Two electronic units have to sit above a drive wheel's housing in a low robot. They need a support that can be loaded on the bench and lifted in whole.

- Datum: midway between the two rows of fixings, at base plate level. x runs to the rear.
- Fixings: two M4 threads at x −164, height 0; two at x 164, height 60 mm. Each pair is 104 mm apart.
- The wheel housing below reaches 84 mm high, from x −129 to 39.
- Deck ribs above begin at 208 mm.
- Unit 1: foot 152 × 120 mm, four M4 screws on 140 × 60 mm, up to 60 mm high.
- Unit 2: circuit board 120 × 140 mm, four M3 screws on 110 × 110 mm, raised clear of metal.
- Units weigh 1 kg together.
- There is no reach to nuts underneath once it is installed.
- 1,000 a year.

One folded sheet does the whole job: a hat with one long leg to the base plate and one short leg to the higher seat. It is 2 mm 5052-H32, which folds without cracking at an inside radius of 2 mm and needs no coating indoors.

The top stands 91 mm above the plate, so its underside clears the wheel housing by 5 mm, and the pressed-in M4 nuts, which stand 2 mm below it, clear by 3 mm. Taken as a plain beam 304 mm long and 144 mm wide, it sags under 1 mm with 10 N in the middle. Above it, 117 mm remain for units and plugs.

The units sit end to end, with their hole patterns centred at x −65 and 82. Holes of 5.4 mm take pressed-in M4 nuts and holes of 4.2 mm take pressed-in standoffs, so all screws go in from above. The feet are 20 mm long, with 5 mm holes that give the M4 screws some play at the frame.

CAD program (CadQuery, mm):

```python
"""Shelf. x = 0 is midway between the two rows of fixings, and z = 0 is the ground, 71 mm below the top of the base plate.
SHELF_X, UNIT_X and BOARD_X are measured from the robot's middle."""

import cadquery as cq

SIDES = (-1, 1)
PLATE_Z = 68
PLATE_T = 3
FLOOR_Z = PLATE_Z + PLATE_T
TUBE = 30
RAIL_TOP = FLOOR_Z + TUBE
BEAM_TOP = RAIL_TOP + TUBE
SHELF_X = 60
SHELF_L = 304
SHELF_W = 144
SHELF_Z = 162
SHELF_T = 2
SHELF_FOOT = 20
SHELF_SCREWS = [(i * (SHELF_L / 2 + 12), j * 52) for i in SIDES for j in SIDES]
UNIT_X, UNIT_SCREWS = -5, [(i * 70, j * 30) for i in SIDES for j in SIDES]
BOARD_X = 142
BOARD_HOLES = [(i * 55, j * 55) for i in SIDES for j in SIDES]


def hat(length, width, top, bottoms, foot, thickness):
    """bottoms: where its front foot and its rear foot stand."""
    front, back = bottoms
    outer, toe = length / 2, length / 2 + foot
    inner = outer - thickness
    over = [(-outer, front + thickness), (-outer, top), (outer, top), (outer, back + thickness)]
    under = [(inner, back), (inner, top - thickness), (-inner, top - thickness), (-inner, front)]
    body = (
        cq.Workplane("XZ")
        .polyline([(-toe, front + thickness), *over, (toe, back + thickness), (toe, back), *under, (-toe, front)])
        .close()
        .extrude(width / 2, both=True)
    )

    # the bends have an inside radius of one thickness
    inside = [over[0], over[3], under[1], under[2]]
    outside = [over[1], over[2], under[0], under[3]]
    for radius, corners in ((thickness, inside), (2 * thickness, outside)):
        body = (
            body.edges("|Y")
            .filter(lambda e: (round(e.Center().x, 3), round(e.Center().z, 3)) in corners)
            .fillet(radius)
        )
    return body


part = hat(SHELF_L, SHELF_W, SHELF_Z, (FLOOR_Z, BEAM_TOP), SHELF_FOOT, SHELF_T)
for spots, dx, d in ((SHELF_SCREWS, 0, 5), (UNIT_SCREWS, UNIT_X - SHELF_X, 5.4), (BOARD_HOLES, BOARD_X - SHELF_X, 4.2)):
    part = part.copyWorkplane(cq.Workplane("XY", origin=(dx, 0, SHELF_Z))).pushPoints(spots).hole(d)

result = part
```
